We need the end block that feeds air to a slide's cylinder and carries its rear stop. Take y from the block's rear face, x from the carriage centreline and z from the machine plate; pairs are x/z.

The body's end face is at y41: M5 threads at -27/5.5, 43/5.5 and 14.5/27.5, 4 mm dowels at -29.25/38 and 1/6. Air enters it at 28/17 (rear chamber) and 12/8 (front chamber), sealed by 5×1.5 O-rings, 8 bar.

G1/8 ports face +x at x50, z14, y11 and y30, each with a spare in the rear face.

An M14×1 stop cartridge at 0/38 takes 1.2 kN rearward. Its lock is 8 thick, R8.3 round the cartridge and R6 round an M4 screw 14.6 away, 6° above +x.

The carriage's stop plate, x±22.7, z34–48.5, returns to y32.5. Its lug, x-22.7 to 7, goes down to z16.3 and returns to y39.5, the lock behind it to y31.5. Its own 14 mm cartridge at -14/25 reaches y-3 and is turned from behind; a key must also reach its lock screw, 14.6 away, 10° below +x. Make 600 yearly.

Ports and seats lie on three faces, so the block is milled from 6061-T6 bar and anodised, with threads and fits masked.

A pocket, 48 mm wide and open toward the body, starts at y = 21.5 and takes the returning stop plate. The wall behind it carries the fixed cartridge: the lock's recess uses 8 mm and leaves 13.5 mm of thread for the blow.

A window through the same wall lets the moving cartridge pass and a key reach its lock screw. Its upper corner is cut on a slant, which keeps 2.9 mm of metal beside the fixed cartridge's thread.

Each side port is drilled across into its spare port, and a 4 mm hole leads on from there to the body. One pair of drillings thus serves both connections, and the unused port is plugged. The O-ring seats are 1.2 mm deep, which squeezes the 1.5 mm cord by 20%. Three counterbored M5 screws and two dowels hold and locate the block.

The part in build123d (millimetres):

```python
"""Rear block."""

from math import acos, cos, hypot, radians, sin, tan
from build123d import *

G18 = 9.728  # major diameter of G1/8, ISO 228
THREADS = {4: (0.7, 3.3), 5: (0.8, 4.2), 6: (1, 5), 14: (1, 13), G18: (0.907, 8.8)}  # pitch, tap drill
CLEARANCE = {4: 4.5, 5: 5.5, 6: 6.6}
COUNTERBORE = {4: (7.5, 4.3), 5: (9, 5.3)}
DRILL_POINT = 140
REAM_STOCK = 0.2
REAM_RUN_OUT = 1
LEAD = 0.3
DOWEL_PLAY = 0.03
BORE_X, BORE_Z = 28, 17
LEFT, WALL_X, PORT_X, HEIGHT = -34, 33.5, 50, 47.5
FLUTE_Z, FLUTE_W, FLUTE_DEPTH = 43.75, 4.5, 1.3  # 120 degree flute along the port side
FLUTE = [(WALL_X, FLUTE_Z - FLUTE_W / 2), (WALL_X - FLUTE_DEPTH, FLUTE_Z), (WALL_X, FLUTE_Z + FLUTE_W / 2)]
FLOOR_Z, TRENCH_Z, TRENCH_X = 33.3, 15.5, 8  # floors under the carriage and under the stop lug
BLOCK_SCREWS = [(-27, 5.5), (43, 5.5), (14.5, 27.5)]
BLOCK_DOWELS = [(-29.25, 38), (1, 6)]
PASSAGE = (12, 8)
BLOCK_L = 41
BLOCK_LEDGE_Z, SLOPE = 23.5, 7
POCKET_HALF, POCKET_Y, POCKET_R = 24, 21.5, 3.5
WINDOW = [(-23, 16.5), (8, 16.5), (8, 26), (-2, 26), (-11.5, 35.5), (-23, 35.5)]
WINDOW_R = 3.3
PORT_Z, REAR_PORT_Y, FRONT_PORT_Y, PORT_THREAD = 14, 11, 30, 8.5  # G1/8 ports of the rear and the front chamber
REAR_PLUG, FRONT_PLUG = (30, 17), (13.5, 8.5)  # spare G1/8 ports
AIRWAY_D, FRONT_AIRWAY_Z = 4, 11.8
REAR_PLUG_DEPTH, FRONT_PLUG_DEPTH = REAR_PORT_Y + 3, FRONT_PORT_Y + 3
TRANSFER_D, TRANSFER_DEPTH = 8.2, 1.2  # seats of the two 5 x 1.5 O-rings
UPPER_STOP = (0, 38)
CARTRIDGE_D = 14
LOCK_R, LOCK_LOBE_R, LOCK_REACH, LOCK_T, LOCK_PLAY, LOCK_THREAD = 8.3, 6, 14.6, 7, 0.3, 10
HEEL_H = 1
LOCK_H = LOCK_T + HEEL_H  # a whole number of pitches, so that the lock's thread runs on in its seat's
UPPER_LOCK_ANGLE = 6


def lock_screw(stop, angle):
    return stop[0] + LOCK_REACH * cos(radians(angle)), stop[1] + LOCK_REACH * sin(radians(angle))


UPPER_LOCK_SCREW = lock_screw(UPPER_STOP, UPPER_LOCK_ANGLE)
UP = (Align.CENTER, Align.CENTER, Align.MIN)
X = Vector(1, 0, 0)
Y = Vector(0, 1, 0)


def facing(origin, way, across=None):
    """A place whose z points along way."""
    way = Vector(way).normalized()
    if across is not None:
        across = Vector(across) - way * way.dot(Vector(across))
    return Plane(origin=origin, z_dir=way, x_dir=across).location


def on_end(spots, y):
    """Points (x, z) of the cross-section, at y."""
    return [(x, y, z) for x, z in spots]


def pilot_depth(d, depth):
    return depth + 2.5 * THREADS[d][0]


def point_length(d):
    return d / 2 / tan(radians(DRILL_POINT / 2))


def hole(spots, way, d, depth, lead=0, point=False):
    """Holes from spots along way, with a 45 degree lead-in and a flat floor or the drill's point."""
    with Locations(*[facing(spot, way) for spot in spots]):
        Cylinder(d / 2, depth, align=UP, mode=Mode.SUBTRACT)
        if lead:
            Cone(d / 2 + lead, d / 2, lead, align=UP, mode=Mode.SUBTRACT)
        if point:
            with Locations((0, 0, depth)):
                Cone(d / 2, 0, point_length(d), align=UP, mode=Mode.SUBTRACT)


def tapped(spots, way, d, depth):
    hole(spots, way, THREADS[d][1], pilot_depth(d, depth), point=True)
    hole(spots, way, d, depth)


def dowel_hole(spots, way, d, depth):
    hole(spots, way, round(d - REAM_STOCK, 1), depth + REAM_RUN_OUT, point=True)
    hole(spots, way, d, depth, LEAD)


def counterbored(spots, way, d, through):
    hole(spots, way, CLEARANCE[d], through)
    hole(spots, way, *COUNTERBORE[d])


def near(vertices, *spots):
    return [min(vertices, key=lambda v: hypot(v.X - x, v.Y - y)) for x, y in spots]


def rounded(corners, radius, *only):
    """A cross-section through corners, with a radius at all of them or at those named."""
    with BuildSketch(Plane.XZ, mode=Mode.PRIVATE) as section:
        Polygon(*corners, align=None)
        if radius:
            fillet(near(section.vertices(), *(only or corners)), radius)
    return section.sketch


def lock_section(stop=(0, 0), angle=0, play=0):
    big, small = LOCK_R + play, LOCK_LOBE_R + play
    lean = acos((big - small) / LOCK_REACH)
    a, b = (big * cos(lean), big * sin(lean)), (LOCK_REACH + small * cos(lean), small * sin(lean))
    with BuildSketch(Plane.XZ * Location(stop, angle), mode=Mode.PRIVATE) as section:
        with BuildLine():
            ThreePointArc(a, (-big, 0), (a[0], -a[1]))
            Line((a[0], -a[1]), (b[0], -b[1]))
            ThreePointArc((b[0], -b[1]), (LOCK_REACH + small, 0), b)
            Line(b, a)
        make_face()
    return section.sketch


def pocket_section(radius=POCKET_R):
    floor = [(-POCKET_HALF, TRENCH_Z), (TRENCH_X, TRENCH_Z), (TRENCH_X, FLOOR_Z), (POCKET_HALF, FLOOR_Z)]
    return rounded([(-POCKET_HALF, HEIGHT + 8), *floor, (POCKET_HALF, HEIGHT + 8)], radius, *floor)


BLOCK_STEP = [(PORT_X, BLOCK_LEDGE_Z), (WALL_X + SLOPE, BLOCK_LEDGE_Z), (WALL_X, BLOCK_LEDGE_Z + SLOPE)]
BLOCK_DOWEL_D = 4
BLOCK_DOWEL_L = 12

with BuildPart() as block:
    with BuildSketch(Plane.XZ):
        Polygon((LEFT, 0), (PORT_X, 0), *BLOCK_STEP, *FLUTE, (WALL_X, HEIGHT), (LEFT, HEIGHT), align=None)
    extrude(amount=BLOCK_L, dir=Y)
    extrude(pocket_section().moved(Pos(Y=POCKET_Y)), BLOCK_L, dir=Y, mode=Mode.SUBTRACT)
    extrude(rounded(WINDOW, WINDOW_R), POCKET_Y, dir=Y, mode=Mode.SUBTRACT)
    # upper stop and its lock
    extrude(lock_section(UPPER_STOP, UPPER_LOCK_ANGLE, LOCK_PLAY), LOCK_H, dir=Y, mode=Mode.SUBTRACT)
    hole(on_end([UPPER_STOP], 0), Y, CARTRIDGE_D, POCKET_Y)
    tapped(on_end([UPPER_LOCK_SCREW], LOCK_H), Y, 4, LOCK_THREAD)
    counterbored(on_end(BLOCK_SCREWS, 0), Y, 5, BLOCK_L)
    dowel_hole(on_end(BLOCK_DOWELS, BLOCK_L), -Y, BLOCK_DOWEL_D + DOWEL_PLAY, BLOCK_DOWEL_L / 2 + 1)
    # each side port meets its spare port, which leads on to the body
    for plug, depth, port_y, z, outlet in (REAR_PLUG, REAR_PLUG_DEPTH, REAR_PORT_Y, PORT_Z, (BORE_X, BORE_Z)), (FRONT_PLUG, FRONT_PLUG_DEPTH, FRONT_PORT_Y, FRONT_AIRWAY_Z, PASSAGE):
        tapped([(PORT_X, port_y, PORT_Z)], -X, G18, PORT_THREAD)
        hole([(PORT_X, port_y, z)], -X, AIRWAY_D, PORT_X - plug[0], point=True)
        hole(on_end([plug], 0), Y, G18, PORT_THREAD)
        hole(on_end([plug], 0), Y, THREADS[G18][1], depth, point=True)
        hole(on_end([outlet], BLOCK_L), -Y, AIRWAY_D, BLOCK_L - depth + 1)
        hole(on_end([outlet], BLOCK_L), -Y, TRANSFER_D, TRANSFER_DEPTH)

result = block.part
```
